A spring latch on top holds a drone's nose to its body, and its M3 × 8 screw needs an anchor under the nose's 1.3 mm skin; at 3 g forward the screw is pulled aft with about 35 N. The anchor sits in a 4 mm plywood frame at the nose's rear edge: from the frame's rear face, the screw's axis is 5.4 mm forward and almost vertical, and the frame has a notch 9.3 mm wide, open to the skin and about 6 mm deep below it. The latch and skin take up nearly 4 mm of the screw, the latch is swung aside on it at every battery change, and 150 aircraft a year each need one.

A screw thread cut straight into plastic would wear, so the block holds a brass M3 heat-set insert in a 4 mm hole. The block is solid printed ASA, which grips the insert and needs no tool.

It is 9 mm wide, which leaves 2.5 mm on each side of the insert and a 0.15 mm glue line in the notch. It is 10 mm long, so the screw sits near its middle. The depth of 6 mm takes the 4 mm insert, and the hole runs right through, so the screw can't bottom.

The latch pulls aft. Ahead of the frame the block therefore widens to 14 mm, and these ears bear on the frame's front face. The 35 N presses them against the wood and doesn't peel the glue. The top follows the skin's curve. The block prints on its flat front face.

CAD program (CadQuery, mm):

```python
"""Top latch block, in its place on the aircraft: x forward, z up, y = 0 in the middle. The frame's rear face is at x = 75.6."""

from math import cos, pi, radians, sin, tan
import cadquery as cq

BOND = 0.15
NOSE_WALL = 1.3
SKIRT = 4
PARTING, NOSE_PARTING = -8, -30
SEAM_X = 75
SEAM_GAP = 0.6
# x, half width, top
POD = [(-292, 22.5, -2), (-255, 28.5, 12), (-215, 37, 28), (-170, 48, 42), (-120, 58, 51),
       (-68, 64, 55), (-16, 66, 55.5), (36, 66, 53), (88, 64.5, 48)]
NOSE = [(68, 64.5, 50), (110, 63, 46), (152, 60, 40), (194, 55, 31.5), (232, 48.5, 21.5), (264, 41, 10.5),
        (289, 32, -0.5), (306, 23, -10), (317, 14, -17.5), (324, 5.5, -24.5)]
POD_FULLNESS, NOSE_FULLNESS = 2.0, 2.6  # 2 is an ellipse
BULKHEAD_T = 4
TOP_LATCH_X = 66
LATCH_SCREW_X = 81
LATCH_BLOCK = (9, 6)


def pierce(solid, start, way):
    """Where a ray first meets a solid, and the outward normal there."""
    inside = cq.Edge.makeLine(start, start + way * 100).intersect(solid)
    point = min((v.Center() for v in inside.Vertices()), key=lambda p: (p - start).Length)
    normal = solid.facesIntersectedByLine(start, way, direction="AlongAxis")[0].normalAt(point)
    return point, normal if normal.dot(way) < 0 else normal * -1


def inset(grid, wall):
    """Sections (x, y, height) moved in by a wall's thickness, each within its own plane."""
    grid = [[cq.Vector(*p) for p in row] for row in grid]
    rows = []
    for i, row in enumerate(grid):
        before, after = grid[max(i - 1, 0)], grid[min(i + 1, len(grid) - 1)]
        normals = [(row[min(j + 1, len(row) - 1)] - row[max(j - 1, 0)]).cross(after[j] - before[j]).normalized() for j in range(len(row))]
        inward = -1 if normals[len(row) // 2].z > 0 else 1
        flat = [cq.Vector(0, n.y, n.z) for n in normals]
        rows.append([p + n * (inward * wall / n.dot(n)) for p, n in zip(row, flat)])
    return rows


def smooth(rows, steps=3):
    """More rows between the given ones, on a Catmull-Rom curve: a loft through few sections ripples."""
    def beyond(a, b, c):
        return [3 * p - 3 * q + r for p, q, r in zip(a, b, c)]
    padded = [beyond(*rows[:3]), *rows, beyond(*rows[:-4:-1])]
    return [[b + t * (c - a + t * (2 * a - 5 * b + 4 * c - d + t * (3 * (b - c) + d - a))) / 2 for a, b, c, d in zip(*padded[k:k + 4])]
            for k in range(len(rows) - 1) for t in (i / steps for i in range(steps))] + [rows[-1]]


def half_body(grid, wall, level):
    """The solid under a grid of sections, above the parting at z = level."""
    wires = []
    for row in inset(grid, wall):
        points = [cq.Vector(p.x, p.y, level + p.z) for p in row]
        feet = [cq.Vector(p.x, p.y, level - (SKIRT + wall)) for p in (points[-1], points[0])]
        curve = cq.Edge.makeSpline(points, parameters=list(range(len(points))))
        corners = [points[-1], *feet, points[0]]
        wires.append(cq.Wire.assembleEdges([curve, *(cq.Edge.makeLine(a, b) for a, b in zip(corners, corners[1:]))]))
    return cq.Solid.makeLoft(wires)


def oval(x, half, height, fullness):
    """Half a superellipse across x, whose sides lean in by 2 degrees of draft."""
    points = []
    for k in range(17):
        c, s = cos(k * pi / 16), sin(k * pi / 16)
        r = (abs(c) ** fullness + s ** fullness) ** (-1 / fullness)
        points.append((x, (half - height * r * s * tan(radians(2))) * r * c, height * r * s))
    return points


def pod(wall=0):
    return half_body([oval(x, half, top - PARTING, POD_FULLNESS) for x, half, top in smooth(POD)], wall, PARTING)


def nose(wall=0):
    return half_body([oval(x, half, top - NOSE_PARTING, NOSE_FULLNESS) for x, half, top in smooth(NOSE)], wall, NOSE_PARTING)


def latch_screw():
    """Where the latch's screw meets the nose, and the way out along the screw, square to the pod's skin."""
    seat, out = pierce(pod(), cq.Vector(TOP_LATCH_X, 0, 100), cq.Vector(0, 0, -1))
    along = cq.Vector(1, 0, 0) - out * out.x
    above = seat + along * ((LATCH_SCREW_X - seat.x) / along.x) + out * 10
    return pierce(nose(), above, out * -1)[0], out


def latch_block():
    """Let into the nose frame, with ears that bear on the frame's front face"""
    front = SEAM_X + SEAM_GAP + BULKHEAD_T
    screw, out = latch_screw()
    insert_depth = NOSE_WALL + 2 * BOND
    z = (screw - out * insert_depth).z
    width, depth = LATCH_BLOCK
    ears = (
        cq.Workplane("YZ", origin=(front + BOND, 0, z))
        .rect(width + 5, 2 * depth)
        .extrude(10 - BULKHEAD_T - BOND)
    )
    insert_hole = cq.Solid.makeCylinder(4 / 2, insert_depth + 8, screw, out * -1)  # M3 heat-set insert
    return (
        cq.Workplane("YZ", origin=(front - BULKHEAD_T, 0, z))
        .rect(width, 2 * depth)
        .extrude(10)
        .union(ears)
        .intersect(cq.Workplane(obj=nose(NOSE_WALL + BOND)))
        .cut(cq.Workplane(obj=insert_hole))
    )


result = latch_block()
```
